At the tip of a robot's wrist, this part closes the gap between the fixed body and the turning tool flange against coolant at IP67. Distances run along the flange's axis from the bend axis: the body ends at 60 mm in a 74 mm round face, a 62 mm reducer housing stands out of it to 67 mm, and the 40 mm flange spigot turns inside at up to 1,000°/s and ends at 80 mm, where a tool plate needs it at least 5 mm proud. Eight M3 screws on a 55 mm circle, the first at 22.5°, come through from the front and also clamp the reducer to the body against 30 N m; build 3,000 a year.

Everything here is round about one axis, so the cap is turned from 6061-T6, then drilled, and painted outside. It is 74 mm across like the body and ends at 73.5 mm, which leaves the spigot 6.5 mm proud.

The cap must press on the reducer and not on the body, so it starts at 60.2 mm, 0.2 clear. A groove in its 62 mm bore holds an O-ring that seals on the reducer's rim.

A 46 mm seat in front, 4.2 mm deep, takes a lip seal that runs on the spigot. The screws' counterbores go to the same depth: a 1 mm sealing washer and a 3 mm head end 0.2 mm below the face. Under the heads 2.3 mm of metal bears on the reducer. A drilled dot on the front marks the flange's zero.

The model, in FreeCAD:

```python
"""Wrist cap."""

import math

import FreeCAD as App
import Part
from FreeCAD import Vector


def polar(radius, angle):
    return radius * math.cos(math.radians(angle)), radius * math.sin(math.radians(angle))


def ring(circle, count, start=0):
    return [polar(circle / 2, start + 360 * k / count) for k in range(count)]


CLEARANCE = {3: 3.4, 4: 4.5, 5: 5.5, 6: 6.6, 8: 9}
WRIST_LENGTH = 80
GLAND_WIDE = 2
GLAND_DEEP = 1.2
SEALING_RING = 1  # thickness of the sealing washers under the screws' heads
SEAL_WIDE = 4  # of the lip seals
PLAY = 0.04
SEALING_WASHER = (3.1, 6.4, SEALING_RING)
ZERO_MARK = (2, 0.8)  # diameter and depth; the flange's dowel hole lines up with it at the joint's zero
TWIST_OD = 62
TWIST_LENGTH = 24
TWIST_SCREWS = ring(55, 8, 22.5)
OUTPUT_PROUD = 3  # every output stands so far out of its housing, as a spigot
END_RING = 37
WRIST_FACE = 60
CAP_END = WRIST_LENGTH - 6.5
TWIST_BACK = 46
TWIST_FACE = TWIST_BACK + TWIST_LENGTH
FLANGE_SPIGOT = 40
FLANGE_SEAL = (FLANGE_SPIGOT, 46, SEAL_WIDE)
CAP_SEAT = CAP_END - SEAL_WIDE - 0.2
CAP_GROOVE = (TWIST_OD + 2 * GLAND_DEEP, GLAND_WIDE, WRIST_FACE + 1.7)

start = WRIST_FACE + 0.2
shoulder = TWIST_FACE - OUTPUT_PROUD
edge = 0.5
bearing = (TWIST_OD + PLAY) / 2
opening = 42 / 2
seal = FLANGE_SEAL[1] / 2

# (radius, z) along the inside, then back down the outside
points = [
    (bearing + edge, start),
    (bearing, start + edge),
    (bearing, shoulder),
    (opening + edge, shoulder),
    (opening, shoulder + edge),
    (opening, CAP_SEAT - edge),
    (opening + edge, CAP_SEAT),
    (seal, CAP_SEAT),
    (seal, CAP_END - edge),
    (seal + edge, CAP_END),
    (END_RING - edge, CAP_END),
    (END_RING, CAP_END - edge),
    (END_RING, start + edge),
    (END_RING - edge, start),
]
half_section = Part.Face(Part.makePolygon([Vector(r, 0, z) for r, z in points + points[:1]]))
piece = half_section.revolve(Vector(0, 0, 0), Vector(0, 0, 1), 360)

d, wide, z = CAP_GROOVE
piece = piece.cut(Part.makeCylinder(d / 2, wide, Vector(0, 0, z)))

# Holes for M3 screws with sealing washers under their heads.
bits = []
for x, y in TWIST_SCREWS:
    bits.append(Part.makeCylinder(CLEARANCE[3] / 2, CAP_END - shoulder + 1, Vector(x, y, shoulder - 0.5)))
    bits.append(Part.makeCylinder((SEALING_WASHER[1] + 0.1) / 2, CAP_END - CAP_SEAT + 1, Vector(x, y, CAP_SEAT)))

# zero mark, beside the flange's dowel hole
d, depth = ZERO_MARK
floor = Vector(0, seal + 3, CAP_END - depth)
bits.append(Part.makeCylinder(d / 2, depth + 0.5, floor))
bits.append(Part.makeCone(d / 2, 0, 0.3 * d, floor, Vector(0, 0, -1)))

for bit in bits:
    piece = piece.cut(bit)

result = piece
Part.show(result)
```
